A trolley on a gantry's bridge tows the moving end of an energy chain that lies in a tray on the deck. One bracket has to reach from trolley to chain.

Take y across the bridge from the trolley's centre and z from the top of its plate, in mm:
- two M6 threads in the plate at y 240, 60 apart along the bridge; the plate ends at y 288
- tray from y 578 to 682, its rim at z 23
- chain bracket at y 630, z 130, with two M5 screws at y ±35 from there; the chain is 93 wide
- an M18 limit switch, looking down at a cam under y 318.

The chain pulls with about 50 N along the bridge. The trolley covers over 9 m, outdoors.

The tray's rim stands 23 mm above the trolley plate, so a straight arm would run into it. The arm therefore steps up at y 400, well before the tray, and crosses it with its underside at 124 mm, about 100 mm clear.

It is one strip of S235, 100 mm wide and 6 mm thick, laser-cut and folded twice. The chain's pull acts 390 mm from the foot screws. That twists the foot with 20 N m, or about 330 N on each of two M6 screws 60 mm apart, which they hold easily.

The 6 mm thickness also carries the M5 threads for the chain bracket, so no nuts hang below. The arm ends at y 676.5, level with the chain's outer edge.

The foot runs on past the plate's edge, and an 18.5 mm hole there takes the limit switch between two nuts. Its height over the cam can then be set without a further bracket.

The model, in CadQuery:

```python
"""Chain arm."""

import cadquery as cq


def grid(xs, ys):
    return [(x, y) for x in xs for y in ys]


def both(*sizes):
    return [side * size for size in sizes for side in (-1, 1)]


CLEAR = {3: 3.4, 4: 4.5, 5: 5.5, 6: 6.6, 8: 9, 10: 11, 12: 13.5, 16: 17.5, 20: 22}
SENSOR_D = 18
TRAY_Y = 630
ARM_T = 6
ARM_W = 100
ARM_SCREWS = grid(both(30), (240,))
ARM_START = 220
ARM_STEP = 400
ARM_RISE = 130
CROSS_SENSOR_Y = 318
CHAIN_W = 93
CHAIN_END_L, CHAIN_TONGUE, CHAIN_END_SCREW_Y = 40, (24, 86, 5), 35
CHAIN_MOUTH = CHAIN_TONGUE[0] / 2 + CHAIN_END_L

# Bent sheet, inner bend radius ARM_T and outer 2 * ARM_T
arm = (
    cq.Workplane("YZ")
    .moveTo(ARM_START, 0)
    .lineTo(ARM_STEP - 2 * ARM_T, 0)
    .tangentArcPoint((2 * ARM_T, 2 * ARM_T))
    .lineTo(ARM_STEP, ARM_RISE - 2 * ARM_T)
    .tangentArcPoint((ARM_T, ARM_T))
    .lineTo(TRAY_Y + CHAIN_W / 2, ARM_RISE - ARM_T)
    .lineTo(TRAY_Y + CHAIN_W / 2, ARM_RISE)
    .lineTo(ARM_STEP + ARM_T, ARM_RISE)
    .tangentArcPoint((-2 * ARM_T, -2 * ARM_T))
    .lineTo(ARM_STEP - ARM_T, 2 * ARM_T)
    .tangentArcPoint((-ARM_T, -ARM_T))
    .lineTo(ARM_START, ARM_T)
    .close()
    .extrude(ARM_W / 2, both=True)
)

# Holes in the low flange
arm = (
    arm.copyWorkplane(cq.Workplane("XY", origin=(0, 0, ARM_T)))
    .pushPoints(ARM_SCREWS)
    .hole(CLEAR[6], ARM_T)
    .pushPoints([(0, CROSS_SENSOR_Y)])
    .hole(SENSOR_D + 0.5, ARM_T)
)

# Chain end screws in the high flange
arm = (
    arm.copyWorkplane(cq.Workplane("XY", origin=(0, 0, ARM_RISE)))
    .pushPoints([(CHAIN_MOUTH - ARM_W / 2, TRAY_Y + y) for y in both(CHAIN_END_SCREW_Y)])
    .hole(5, ARM_T)
)

result = arm
```
